Inside each diaphragm valve of a gas stick, this part presses the rim of two thin foils onto the body's ledge, which is the only seal there between gas and room, and guides the button that works the valve. From the upper face of the foils' rim: the foils are 18.8 across in a 19 bore, are free inside 17.2 and bulge up by 0.5 in the middle, where an 8 mm button slides 0.35 up and down. The body's top face is 7.8 higher, and from there an M20 x 1 foot, 5.9 long under its hexagon, is screwed down on this part, with a bore of up to 14.4. Gas at 10 bar lifts the foils with up to 232 N; the air side is dry, and 4,000 are needed a year.

The screwed foot turns as it is tightened and would drag the 0.1 mm foils round with it. A separate ring takes that rubbing. It is 17-4PH, which is harder than common stainless steels and less apt to seize under a turning stainless foot. It is turned from bar.

All the force should go into the rim. The underside is therefore relieved to 17.2 across, and with its edges broken by 0.2 the ring presses on a band only 0.4 wide. The relief is 0.8 deep: the foils bulge by 0.5 and have 0.3 left before the ring's ceiling catches them.

The height is 2.6. The foot reaches to 7.8 - 5.9 = 1.9 above the foils before its hexagon would land, so the ring is met 0.7 earlier and is always the part that gets clamped.

The 8.1 bore gives the button 0.1 of play and keeps it over the seat. The outside is 18.8, to drop into the 19 bore.

CAD program (CadQuery, mm):

```python
"""Clamp ring."""

import cadquery as cq

CHAMBER_D = 17.2
DIAPHRAGM_D = 18.8
RING_H = 2.6
RING_RELIEF = 0.8
BUTTON_D = 8

edge = 0.2

relief = cq.Workplane("XY").circle(CHAMBER_D / 2).extrude(RING_RELIEF)

result = (
    cq.Workplane("XY")
    .circle(DIAPHRAGM_D / 2)
    .circle((BUTTON_D + 0.1) / 2)
    .extrude(RING_H)
    .cut(relief)
    .faces("<Z or >Z")
    .edges()
    .chamfer(edge)
    # lower rim of the button's hole, inside the relief
    .edges("%CIRCLE")
    .edges(cq.selectors.RadiusNthSelector(0))
    .edges("<Z")
    .chamfer(edge)
)
```
